Water that creeps back along a pump plunger must not reach the oil seal behind it. This part is the barrier, and it travels with the plunger over a 7.2 mm stroke, 1,725 times a minute. It sits on a 10 mm spigot, against a shoulder whose flat is 16.4 mm across, at the end of an 18 mm stem. A washer 18 mm wide clamps it from the front. The fixed sleeve around it is 26 mm in bore at its narrowest, and the oil seal's face comes within 3.4 mm of the shoulder. The water may be at 60 °C and carry detergent. Annual quantity: 24,000.

A flat ring is enough: water running along the plunger meets a step, and drips off its edge in front of the oil seal. The outside is 24 mm, so the rim stands 3 mm above the stem and still clears the 26 mm sleeve by 1 mm all round. The 10.2 mm bore slips over the spigot and can shift the ring only 0.1 mm off centre.

It is stamped from 0.76 mm stainless 304 strip, which stands up to warm water and detergent. A compound die pierces and blanks in one stroke, which keeps the hole central, and tumbling takes off the burr so that the ring clamps flat. The clamping washer backs it out to the stem's diameter, leaving only the outer 3 mm unsupported, with nothing but drips to carry.

CAD program (OpenSCAD, mm):

```openscad
// Slinger.

$fn = 96;

SLINGER_D = 24;
SLINGER_T = 0.76;
WASHER_BORE = 10.2;

eps = 0.01;

difference() {
    cylinder(d = SLINGER_D, h = SLINGER_T);
    translate([0, 0, -eps])
        cylinder(d = WASHER_BORE, h = SLINGER_T + 2 * eps);
}
```
